We need the outer housing of a robot's charging dock, which stands on the floor against a wall; 3,000 a year. Measure height from its foot end, and depth from its back plane.

- **Back panel:** 298.4 high, 213.4 wide, 3 thick, closing the rear inside the walls. Its six screw pillars end 97 either side of the middle, at heights 32.5, 152.5 and 272.5 and depths 93, 87 and 80.
- **Contact block:** centred at height 72.6, it comes out through the front. It is 68 high and 88 wide at depth 66, with a flange whose face is at depth 49.
- **Light bar:** 80 × 16, in the top end, at depth 52.
- **Mains cord:** a 10 mm wide bush in the top end, 78 left of the middle seen from the front, up to depth 13.

The charger inside reaches depth 47. The robot's bumper comes to depth 125. Mains is inside, so the housing must resist flame.

V0 ABS answers the mains inside, and one moulding gives a shell with no seam at the front.

It is 305 mm high and 220 mm wide at the back, with 3 mm walls and 1° of draft toward the front. The front slopes from 118 mm deep at the foot to 102 mm at the top, so the bumper keeps 7 mm of clearance.

A rounded bay, about 250 × 100 mm, is sunk to depth 66. Its inner face at 63 clears the charger by 16 mm. The contact block passes a hole in the bay's floor with 0.3 mm to spare all round, and a collar behind the hole reaches to within 0.3 mm of the block's flange.

Six bosses meet the back's pillars, cored 2.8 mm wide, so all screws enter from behind. The cord gets an open notch at the rear edge, which the mould can release. The light bar's window lies across the pull and needs the only slide.

The part in CadQuery (millimetres):

```python
"""Dock housing, lying on its back. The origin is in the middle of the back plane: Z is the depth, X points to the foot end
(height = 152.5 - X), and Y points to the right, seen from the front."""

import math
import cadquery as cq

SIDES = (-1, 1)
WALL = 3
DRAFT = 1
BOSS_DRAFT = 0.6
SEAM = 0.3
STRIP_ZS = (61, 87)
CARRIER_Z = sum(STRIP_ZS) / 2
DOCK_L = 305
DOCK_W = 220
DOCK_TOP_H = 102
DOCK_BASE_H = 118
DOCK_R = 20
BAY, BAY_Z, DOCK_BLEND = (250, 100), 66, 2
BOSS_X = DOCK_L / 2 + 1.4 - CARRIER_Z
BOSS = (68, 88)
FLANGE_Z = 46
DOCK_TOWERS = [(x, s * 97, z) for x, z in ((-120, 80), (0, 87), (120, 93)) for s in SIDES]
INDICATOR, INDICATOR_Z, CORD_Y = (80, 16), 52, -78


def pegs(points, d, length, draft=BOSS_DRAFT):
    """Bosses or core pins: d across at the tip, and wider upwards."""
    cone = cq.Solid.makeCone(d / 2, d / 2 + length * math.tan(math.radians(draft)), length)
    return cq.Workplane("XY").pushPoints(points).eachpoint(lambda loc: cone.moved(loc))


def pilots(points, d, length):
    """Cored holes, d across at the mouth."""
    return pegs(points, d, length, -BOSS_DRAFT)


def pad(plane, width, height, radius, length, draft=DRAFT):
    """A rounded block that starts on the plane and widens along length."""
    ends = []
    for rise in (0, length):
        grow = abs(rise) * math.tan(math.radians(draft))
        end = cq.Sketch().rect(width + 2 * grow, height + 2 * grow)
        if radius:
            end = end.vertices().fillet(radius + grow)
        ends.append(end.moved(cq.Location((0, 0, rise))))
    return cq.Workplane(plane).placeSketch(*ends).loft(ruled=True)


def level(x, y, z):
    return cq.Plane((x, y, z), (1, 0, 0), (0, 0, 1))


def dock_body(wall):
    """The dock's outside; with wall, its room."""
    lean, half = math.tan(math.radians(DRAFT)), DOCK_L / 2 - wall
    return (
        cq.Workplane("XZ")
        .polyline([
            (-half, -wall),
            (half, -wall),
            (half - lean * DOCK_BASE_H, DOCK_BASE_H - wall),
            (lean * DOCK_TOP_H - half, DOCK_TOP_H - wall),
        ])
        .close()
        .extrude(DOCK_W, both=True)
        .edges("|Y and (not <Z)")
        .fillet(DOCK_R - wall)
        .intersect(pad(level(0, 0, -wall), 2 * DOCK_L, DOCK_W - 2 * wall, 0, 130, -DRAFT))
    )


def bay(wall):
    return pad(level(0, 0, BAY_Z - wall), BAY[0] + 2 * wall - 3, BAY[1] + 2 * wall - 3, 28 + wall, 70, 2)


def dock_moulding():
    """The dock's housing, without the window that a slide forms."""
    room = (
        dock_body(WALL)
        .cut(bay(WALL))
        .cut(pad(level(BOSS_X, 0, FLANGE_Z + WALL + SEAM), BOSS[0] + 6, BOSS[1] + 6, 21, 15))
        .cut(pegs(DOCK_TOWERS, 7, 40))
    )
    bay_rim = cq.selectors.BoxSelector(
        (-BAY[0] / 2 - 2, -BAY[1] / 2 - 2, DOCK_TOP_H - 5),
        (BAY[0] / 2 + 2, BAY[1] / 2 + 2, DOCK_BASE_H),
    )
    return (
        dock_body(0)
        .edges()
        .filter(lambda edge: edge.Center().z > 1 and abs(edge.Center().y) > DOCK_W / 4)
        .fillet(DOCK_BLEND)
        .cut(bay(0))
        .edges(bay_rim)
        .fillet(DOCK_BLEND)
        .cut(room)
        .cut(pad(level(BOSS_X, 0, BAY_Z), BOSS[0] + 0.6, BOSS[1] + 0.6, 18.3, -18, BOSS_DRAFT))
        .cut(pilots(DOCK_TOWERS, 2.8, 20.5))
        .cut(pad(level(58, -DOCK_W / 2, 7), 42, 10, 0, -8, 3))
        .cut(pad(level(-DOCK_L / 2, CORD_Y, 13), 10, 10, 0, -14, BOSS_DRAFT))
    )


def indicator_hole():
    plane = cq.Plane((WALL + 2 - DOCK_L / 2, 0, INDICATOR_Z), (0, 1, 0), (1, 0, 0))
    return pad(plane, *INDICATOR, INDICATOR[1] / 2 - 1, -60, BOSS_DRAFT)


result = dock_moulding().cut(indicator_hole())
```
